The motor of our ice shaver needs its belt pulley. The motor's shaft is 12 mm across and ends 36 mm above the motor's boss; a flat, 5 mm from the shaft's axis, begins 2 mm above the boss. The belt has five PJ ribs at 2.34 mm pitch and its centre runs 26 mm above the boss. It drives a plain pulley 192 mm across, 188 mm away, which should turn at 200 to 250 rpm when the motor runs at 1,720.

Expect 0.5 Nm in normal work and about 1 Nm when the ice snags. The space is dry but warm. The pulley must come off again for service, and it must not touch the boss. 3,000 a year.

Speed decides the diameter. At 24 mm outside, the belt's cord runs at about 12.8 mm radius against 98.8 mm on the large pulley. That is 7.7:1, or 223 rpm.

The belt wraps only about 125° here, so the pulley has five V-grooves, 2.3 mm deep with 40° between their flanks. Steel 3.7 mm thick remains between groove and bore.

The part is 32 mm long. It starts 4 mm above the boss and ends level with the shaft. The grooves are centred 22 mm from the lower end, which puts them in the belt's plane. An M5 set screw bears on the shaft's flat 7 mm from that end, below the belt's edge, so a key can reach it with the belt on.

All of this is round except one hole, so it is turned from free-cutting steel bar and blackened.

The part in FreeCAD (millimetres):

```python
"""Small pulley. Its origin is the middle of its lower end, 4 mm above the motor's boss.
BELT_Z and SMALL_Z are heights in the whole machine; only their difference counts here."""

from math import radians, tan
import FreeCAD as App
import Part
from FreeCAD import Vector

MOTOR_SHAFT_D = 12
BELT_Z = 616
SMALL_R, SMALL_Z, SMALL_L, SMALL_SCREW_Z = 12, 594, 32, 7
BELT_RIBS = 5
BELT_PITCH = 2.34
GROOVE_DEPTH = 2.3
GROOVE_TIP = 0.4


def turned(points):
    """The solid of revolution about z of corners (r, z)."""
    corners = [Vector(r, 0, z) for r, z in points]
    profile = Part.Face(Part.makePolygon(corners + corners[:1]))
    return profile.revolve(Vector(0, 0, 0), Vector(0, 0, 1), 360)


def belt_ribs():
    return [(k - (BELT_RIBS - 1) / 2) * BELT_PITCH for k in range(BELT_RIBS)]


mouth = GROOVE_TIP / 2 + GROOVE_DEPTH * tan(radians(20))
grooves = [(r, BELT_Z - SMALL_Z + z + dz) for z in belt_ribs()
           for r, dz in ((SMALL_R, -mouth), (SMALL_R - GROOVE_DEPTH, -GROOVE_TIP / 2), (SMALL_R - GROOVE_DEPTH, GROOVE_TIP / 2), (SMALL_R, mouth))]
pulley = turned([(MOTOR_SHAFT_D / 2, 0), (SMALL_R, 0), *grooves, (SMALL_R, SMALL_L - 0.5), (SMALL_R - 0.5, SMALL_L), (MOTOR_SHAFT_D / 2, SMALL_L)])
screw_hole = Part.makeCylinder(2.5, SMALL_R + 1, Vector(0, 0, SMALL_SCREW_Z), Vector(1, 0, 0))

result = pulley.cut(screw_hole)
Part.show(result)
```
